Each steered corner of a rover hangs on an upright shaft, whose upper bearing sits beyond the end of a beam. Eight of these carriers are needed a year.

Datum: the beam's top face, at the steering axis; y runs along the beam, z up.
- Beam: 60 wide, starts at y 38 or 48, depending on the corner; holes for M5 at x ±15, y 58 and 96.
- Two 6 mm dowels from the lower carrier at x 0, y 58 and 96 set the alignment.
- Bearing: 6003, 17 x 35 x 10, top at z 12, where a circlip on the shaft hangs the wheel's weight on it. Kerb load 1.8 kN sideways.
- A coupling, 30 mm wide, turns above z 15.
- Two motor stands on top, with M4 threads at x ±24, y 54 and 82.
- A 3 mm sensor plate on top, to the left or right, with slots for M4 at x 24 or -24, y ±16. It has a 45 mm bore round the axis.
- Dew and dust.

Seat and dowel holes must agree to hundredths, so the plate is milled from 6061-T6 flat bar.

It is 8 mm thick and as wide as the beam. The bearing needs 10 mm, so a 43 mm boss rises to z 12, inside the sensor plate's bore and 3 mm under the coupling. It leaves a 4 mm wall round the seat. The seat is 34.99 mm, a light press, and opens upward: the 2 mm lip below takes the weight when the rover is lifted and the wheel hangs from the circlip.

A kerb's 1.8 kN, 54 mm from the first row of stand screws, bends the plate in its own plane with 97 N·m. Less the holes there, the 60 x 8 mm section has a modulus of about 3,200 mm³, so that is 30 MPa.

The motor stands are screwed from below, with sunk heads, because the plate lies flat on the beam there. Sensor threads on both sides let one plate serve left and right corners.

The part in build123d (millimetres):

```python
"""Upper bearing plate."""

from build123d import *

X, Y, Z = Vector(1, 0, 0), Vector(0, 1, 0), Vector(0, 0, 1)
SIDES = (-1, 1)
CLEARANCE = {2.5: 2.9, 3: 3.4, 4: 4.5, 5: 5.5, 6: 6.6}
SUNK_HEAD = 2.24  # ISO 10642 head, times the thread
LEAD_IN = 0.5


def grid(xs, ys):
    return [(x, y) for x in xs for y in ys]


def both(value):
    return (-value, value)


BEARINGS = {"6001": (12, 28, 8, 17.1), "6004": (20, 42, 12, 27), "6003": (17, 35, 10, 22.8), "6802": (15, 24, 5, 17.9), "6800": (10, 19, 5, 12.9)}  # bore, outside, width, inner ring; all are sealed (2RS)
LOWER_BEARING, UPPER_BEARING, BOSS_WALL = "6004", "6003", 4  # steering; a kerb (81 N m) puts 2.3 and 1.8 kN on them, of 5 and 3.25 kN static rating
ARM_BEARINGS = ("6800", "6802")
SLID_BEARINGS = (LOWER_BEARING, *ARM_BEARINGS)  # pressed on their shafts first, and slid into H7 seats with them
BEARING_SEAT = {size: bearing[1] if size in SLID_BEARINGS else round(bearing[1] - 0.01, 2) for size, bearing in BEARINGS.items()}
BEAM_W = 60
PLATE_T, PLATE_Y, PLATE_LIP = 8, (-30, 108), 2
PLATE_DOWEL_D = 6
BEAM_SCREW_X, BEAM_SCREW_Y = both(BEAM_W / 4), (58, 96)
STAND_X = 24
STAND_Y = 68
STAND_SCREW_Y = both(14)
STAND_SCREWS = grid(both(STAND_X), [STAND_Y + y for y in STAND_SCREW_Y])
SENSOR_PLATE_SCREWS = grid([24], both(16))
CUT = Mode.SUBTRACT


def at(origin, z=Z, x=None):
    """The place whose z axis points along z."""
    return Plane(origin, x_dir=x or (X if abs(Vector(z).X) < 0.9 else Y), z_dir=z).location


def on(points, z):
    return [(x, y, z) for x, y in points]


def pegs(d, points, along, length, mode=Mode.ADD):
    with Locations(*[at(p, along) for p in points]):
        Cylinder(d / 2, length, align=(Align.CENTER, Align.CENTER, Align.MIN), mode=mode)


def disc(d, z0, z1, centre=(0, 0), mode=Mode.ADD):
    pegs(d, [(*centre, z0)], Z, z1 - z0, mode)


def holes(d, points, along, depth):
    pegs(d, points, along, depth, CUT)


def countersunk(thread, points, along, depth):
    holes(CLEARANCE[thread], points, along, depth)
    head, neck = SUNK_HEAD * thread / 2, CLEARANCE[thread] / 2
    with Locations(*[at(p, along) for p in points]):
        Cone(head, neck, head - neck, align=(Align.CENTER, Align.CENTER, Align.MIN), mode=CUT)


def seat(d, point, along, depth, lead=LEAD_IN):
    """A fitted bore with its lead-in."""
    holes(d, [point], along, depth)
    with Locations(at(point, along)):
        Cone(d / 2 + lead, d / 2, lead, align=(Align.CENTER, Align.CENTER, Align.MIN), mode=CUT)


def outline(*corners):
    """A polygon; a third number rounds that corner."""
    with BuildSketch() as sketch:
        Polygon(*[c[:2] for c in corners], align=None)
        for x, y, radius in (c for c in corners if len(c) > 2 and c[2]):
            fillet(sketch.vertices().sort_by_distance((x, y, 0))[0], radius)
    return sketch.sketch


def raised(sketch, z0, z1, mode=Mode.ADD, place=Location()):
    extrude(place * Pos(0, 0, z0) * sketch, amount=z1 - z0, dir=Plane(place).z_dir, mode=mode)


BEAM_SCREWS, PLATE_DOWELS = grid(BEAM_SCREW_X, BEAM_SCREW_Y), grid([0], BEAM_SCREW_Y)


def bearing_boss(bearing):
    """Diameter and top of the boss round a steering bearing."""
    bore, outside, width, inner = BEARINGS[bearing]
    return outside + 2 * BOSS_WALL, PLATE_LIP + width


def bearing_plate(bearing):
    """The bearing's seat opens upward."""
    half, (boss, top) = BEAM_W / 2, bearing_boss(bearing)
    raised(outline((-half, PLATE_Y[0], 8), (half, PLATE_Y[0], 8), (half, PLATE_Y[1], 2), (-half, PLATE_Y[1], 2)), 0, PLATE_T)
    disc(boss, PLATE_T, top)
    seat(BEARING_SEAT[bearing], (0, 0, top), -Z, top - PLATE_LIP)
    disc(BEARINGS[bearing][1] - 4, 0, PLATE_LIP, mode=CUT)
    holes(PLATE_DOWEL_D, on(PLATE_DOWELS, 0), Z, PLATE_T)


with BuildPart() as plate:
    bearing_plate(UPPER_BEARING)
    holes(CLEARANCE[5], on(BEAM_SCREWS, 0), Z, PLATE_T)
    countersunk(4, on(STAND_SCREWS, 0), Z, PLATE_T)
    holes(4, [(side * x, y, 0) for side in SIDES for x, y in SENSOR_PLATE_SCREWS], Z, PLATE_T)

result = plate.part
```
